In a palm-sized model's steering servo, this compound gear passes torque from a 13-tooth pinion (PBT, module 0.235, shift +0.35) to the 29-tooth acetal output wheel (module 0.316, shift -0.02), which stalls at 0.15 N m; the steps are 38:13 and 29:9, with 25° teeth. Both mates turn on one axis, 6 mm from the fixed 1 mm steel pin that carries this gear. From the servo's underside, the driving teeth span 17.35 to 19.05 mm and the output wheel 19.2 to 22.8 mm; a gear below on the pin ends at 17.6 mm, a fixed boss above starts at 22.85 mm, and the room is 10.2 mm wide low down but only 4.2 mm round the pin above 20.2 mm. Everything runs in grease, and the yearly need is 100,000.

The output wheel's teeth push with 150 / 4.58 = 33 N, all of it on a nine-tooth pinion. That calls for a strong plastic that is unlike both mates: glass-filled nylon. Wheel and pinion are moulded as one piece, so no joint has to carry torque between them.

The 38-tooth wheel is 1.3 mm thick and 9.2 mm across. The pinion runs on up to 22.8 mm, so it covers the output wheel's full face. Full round roots ease the stress, which is about 33 / (3.6 x 0.316 x 0.34) = 85 MPa at a stall.

The bore has 0.03 mm of play on the pin, and leaves 0.59 mm of wall under the tooth roots. That thin rim is the weak spot, to be tested at a stall.

End play is 0.05 mm above and below. Three gates are sunk 0.2 mm into the underside, where their stubs cannot rub.

The model, in build123d:

```python
"""Third gear."""

from math import acos, cos, pi, radians, sin, tan
from build123d import *

PINION_TEETH = (9, 12, 13, 9)
WHEEL_TEETH = (53, 48, 38, 29)
FACES = (0.8, 0.8, 1.3, 3.6)
MOTOR_CENTRES, PIN_CENTRES, PRESSURE_ANGLE = 5.04, 6, 25
MODULES = [2 * a / (p + w) for a, p, w in zip((MOTOR_CENTRES, *3 * [PIN_CENTRES]), PINION_TEETH, WHEEL_TEETH)]
SHIFTS = (0.6, 0.75, 0.35, 0.02)  # in modules: they thicken the pinion's teeth and thin the wheel's
PINION_ADDENDA, WHEEL_ADDENDA, TIP_CLEARANCE = (1.4, 1.55, 1.3, 1.05), (0.65, 0.5, 0.6, 0.8), 0.2  # in modules, from the pitch circle
BACKLASH = 0.03
RUNNING_PLAY = 0.03
WHEEL_GAPS = (0.3, 0.25, 0.3, 0.25)
THRUST_PLAY = 0.05  # at each of the three thrust faces on an axis
HUB_WALL, HUB_H, BORE_EDGE = 0.45, 0.1, 0.1
GATES, GATE_CIRCLE_D, GATE_WELL_D, GATE_WELL_DEPTH = 3, 4, 1, 0.2  # sunk gates in each wheel's underside
WELL_Z = 15.2
WHEEL_Z = [WELL_Z + sum(WHEEL_GAPS[:k + 1]) + sum(FACES[:k]) for k in range(4)]
GEAR_TOP_Z = WHEEL_Z[3] + FACES[3]
PIN_D = 1


def level(z, x=0, y=0):
    return Plane((x, y, z))


def polar(r, angle):
    return r * cos(angle), r * sin(angle)


def teeth(z, stage, pinion):
    """Involute teeth of a stage's pinion or wheel, with full round roots; the first tooth points along +x."""
    m, alpha = MODULES[stage], radians(PRESSURE_ANGLE)
    count, shift = (PINION_TEETH[stage], SHIFTS[stage]) if pinion else (WHEEL_TEETH[stage], -SHIFTS[stage])
    addendum, mate = (PINION_ADDENDA[stage], WHEEL_ADDENDA[stage]) if pinion else (WHEEL_ADDENDA[stage], PINION_ADDENDA[stage])
    step, base = 2 * pi / count, m * count / 2 * cos(alpha)
    tip, root = m * (count / 2 + addendum), m * (count / 2 - mate - TIP_CLEARANCE)
    at_base = (pi / 2 + 2 * shift * tan(alpha) - BACKLASH / m / 2) / count + tan(alpha) - alpha
    lean = lambda r: acos(min(base / r, 1))
    half = lambda r: at_base - tan(lean(r)) + lean(r)
    # The flank ends at the foot, where an arc that touches the root circle runs into it.
    foot = root
    for _ in range(30):
        gap = step / 2 - half(foot)
        foot += root - foot * (cos(gap) - sin(gap) * tan((pi / 2 - lean(foot) - gap) / 2))
    radii = [foot + (tip - foot) * (k / 6) ** 1.5 for k in range(7)]
    with BuildSketch(level(z)) as outline:
        with BuildLine():
            for k in range(count):
                a = k * step
                Spline([polar(r, a - half(r)) for r in radii])
                ThreePointArc(polar(tip, a - half(tip)), polar(tip, a), polar(tip, a + half(tip)))
                Spline([polar(r, a + half(r)) for r in radii])
                ThreePointArc(polar(foot, a + half(foot)), polar(root, a + step / 2), polar(foot, a + step - half(foot)))
        make_face()
    return outline.sketch


def gate_wells(z):
    with BuildSketch(level(z)) as wells:
        with PolarLocations(GATE_CIRCLE_D / 2, GATES):
            Circle(GATE_WELL_D / 2)
    return wells.sketch


stage = 2
shaft_d = PIN_D

wheel_z, last = WHEEL_Z[stage], stage == 2
teeth_z = GEAR_TOP_Z if last else WHEEL_Z[stage + 2] - THRUST_PLAY - HUB_H
with BuildPart() as gear:
    extrude(teeth(wheel_z, stage, False), amount=FACES[stage], dir=(0, 0, 1))
    extrude(teeth(wheel_z, stage + 1, True), amount=teeth_z - wheel_z, dir=(0, 0, 1))
    if not last:
        with BuildSketch(level(teeth_z)):
            Circle(shaft_d / 2 + HUB_WALL)
        extrude(amount=HUB_H)
    with Locations(Location((0, 0, wheel_z), (180, 0, 0))):
        CounterSinkHole((shaft_d + RUNNING_PLAY) / 2, shaft_d / 2 + BORE_EDGE, None, 90)
    extrude(gate_wells(wheel_z), amount=GATE_WELL_DEPTH, mode=Mode.SUBTRACT)

result = gear.part
```
